Each section of a robot's floor track needs a closing face that joins it to the next section, so that the guide rails run on without a step. From the middle of that face, two hollow beams, 80 wide and 200 high, arrive at x = ±260 mm, with a 10 mm deck between them at the top. Four M16 bolts pass at x = ±180, z = ±50. The pair at +180 have fitted 17 mm shanks. A level key, 590 mm long and 12 mm high in z, stands 4 mm into each face and is held by M4 screws at x = ±95 and ±280. The rails run at x = ±270, and one of them can bring 7.6 kN down on the joint. At the track's outer ends the bolts at −180 hold a buffer post that takes a 29 J impact. The hall is dusty. 600 are needed a year.

The joint has to repeat height and side position, and welding would spoil both if the face were finished first. So the plate is laser-cut from S235, 600 x 200 mm, and welded across the beam ends. It is faced, grooved and bored only on the stress-relieved section, true to the rail seats. Finished thickness is 22 mm.

The groove is 12 mm wide, 4 mm deep and runs the full width. The loaded rail stands over one beam, so only the 75 mm of key across that beam's end is counted. Under 7.6 kN it presses on its flank with 7,600 / (75 x 4) = 25 MPa, and S235 of this thickness yields at 225. The M4 threads start at the groove's floor and are blind, so the face stays closed behind them.

Only the two holes at +180 are reamed, to 17 mm, and they set the side position. Snug bolts hold the height too, and would fight the key if their holes were finished on each section alone. So these are bored to 16.5 mm there, and reamed through both plates once the key is in and the rail seats are in line. The two at −180 are 18 mm clearance holes. Two fitted bolts are enough to hold the side position, and reaming all four in place would only double the work.

The model, in build123d:

```python
"""End plate, lying flat on its welded face: the brief's z is y here, and the face toward the next section is z = 22."""

import math
from typing import NamedTuple
from build123d import *

PITCH = {3: 0.5, 4: 0.7, 5: 0.8, 6: 1, 8: 1.25, 10: 1.5, 12: 1, 16: 2, 30: 1.5, 36: 1.5}  # M12, M30 and M36 are fine threads
CLEAR = {3: 3.4, 4: 4.5, 5: 5.5, 6: 6.6, 8: 9, 10: 11, 12: 13.5, 16: 18}  # ISO 273, medium, except M16, which would have 17.5
LEAD_IN = 0.5  # chamfer at the mouth of every seat


def up(z, x=0, y=0):
    return Plane((x, y, z), (1, 0, 0), (0, 0, 1))


def grid(along, across):
    return [(i * along / 2, j * across / 2) for i, j in ((-1, -1), (1, -1), (1, 1), (-1, 1))]


MIDDLE = [(0, 0)]


class Cut(NamedTuple):
    """Holes or pockets in a face whose normal points out of the metal."""

    name: str
    kind: str  # drill (through), notch (in an edge), tap (blind), tap through, sink (flat counterbore), ream (through), dowel (blind, reamed), mill, ring (round a boss), seat (a fit, with lead-in)
    face: Plane
    at: list
    size: float | tuple  # a diameter, or length, width and corner radius
    depth: float
    over: float = 0  # metal above the face that goes too
    cored: float = 0  # diameter that is open already, or of the boss


def cutter(cut):
    """The room that one hole or pocket takes, on the z axis."""
    if isinstance(cut.size, tuple):
        length, width, corner = cut.size
        shape = outline([(x, y, corner) for x, y in grid(length, width)], z=-cut.depth)
        return Solid.extrude(Face(shape), (0, 0, cut.depth + cut.over))
    r = cut.size / 2
    wall = [(r, cut.over), (r, -cut.depth)]
    if cut.kind == "seat":
        wall = [(r + LEAD_IN, 0), (r, -LEAD_IN), wall[1]]
    if cut.kind == "tap":
        pitch = PITCH[cut.size]
        wall += [(r - pitch / 2, -cut.depth), (r - pitch / 2, -cut.depth - 2.5 * pitch)]
    inner, point = cut.cored / 2 * (cut.kind == "ring"), 0.3 * cut.size * (cut.kind == "dowel")
    return spun([(inner, wall[0][1]), *wall, (inner, wall[-1][1] - point)])


def places(cut, lift=0):
    return [cut.face.location * Pos(x, y, lift) for x, y in cut.at]


def machine(*cuts):
    """Takes the holes and pockets out of the part that is being built."""
    for cut in cuts:
        tool = cutter(cut)
        add([tool.moved(place) for place in places(cut)], mode=Mode.SUBTRACT)


def outline(corners, inset=0.0, z=0.0):
    """A closed wire through corners (x, y, radius), counter-clockwise, set in by inset."""
    points = [Vector(c[0], c[1], z) for c in corners]
    edges, ends = [], []
    for k, corner in enumerate(corners):
        a, b = (points[k] - points[k - 1]).normalized(), (points[(k + 1) % len(points)] - points[k]).normalized()
        turn = math.atan2(a.cross(b).Z, a.dot(b))
        inward = Vector(-a.Y - b.Y, a.X + b.X).normalized()
        tip = points[k] + inward * inset / math.cos(turn / 2)
        radius = corner[2] - math.copysign(1, turn) * inset if len(corner) > 2 and corner[2] else 0
        reach = radius * abs(math.tan(turn / 2))
        ends.append((tip - a * reach, tip + inward * math.copysign(radius, turn) * (1 / math.cos(turn / 2) - 1), tip + b * reach))
    for (start, middle, end), after in zip(ends, ends[1:] + ends[:1]):
        if (end - start).length > 1e-6:
            edges.append(Edge.make_three_point_arc(start, middle, end))
        if (after[0] - end).length > 1e-6:
            edges.append(Edge.make_line(end, after[0]))
    return Wire(edges)


def oblong(x0, x1, y0, y1, radius=0):
    return [(x0, y0, radius), (x1, y0, radius), (x1, y1, radius), (x0, y1, radius)]


def spun(profile, face=Plane.XY):
    """The profile (radius, height, corner radius) turned about the face's normal."""
    return Solid.revolve(Face(Plane.XZ * outline(profile)), 360, Axis.Z).moved(face.location)


def plate(corners, t, cuts=()):
    """A flat piece, lying on z = 0."""
    with BuildPart() as part:
        extrude(Face(outline(corners)), t)
        machine(*cuts)
    return part.part


BED_HALF = 300
BED_H = 200
END_T = 22
SPLICE_X, SPLICE_Z, KEY_W, KEY_H = 180, 100, 12, 8  # DIN 6880 key steel
FITTED_D = 17
END_HOLES = Cut("splice bolts", "drill", up(END_T), [(-SPLICE_X, z) for z in (-SPLICE_Z / 2, SPLICE_Z / 2)], CLEAR[16], END_T)
END_FITTED = Cut("fitted bolts", "ream", up(END_T), [(-x, z) for x, z in END_HOLES.at], FITTED_D, END_T)
END_PLATE = oblong(-BED_HALF, BED_HALF, -BED_H / 2, BED_H / 2), END_T
END_KEY_SCREWS = Cut("key screws", "tap", up(END_T - KEY_H / 2), [(x, 0) for x in (-280, -95, 95, 280)], 4, 10)
END_CUTS = [Cut("key groove", "mill", up(END_T), MIDDLE, (2 * BED_HALF + 14, KEY_W, 5), KEY_H / 2), END_HOLES, END_FITTED, END_KEY_SCREWS]

result = plate(*END_PLATE, END_CUTS)
```
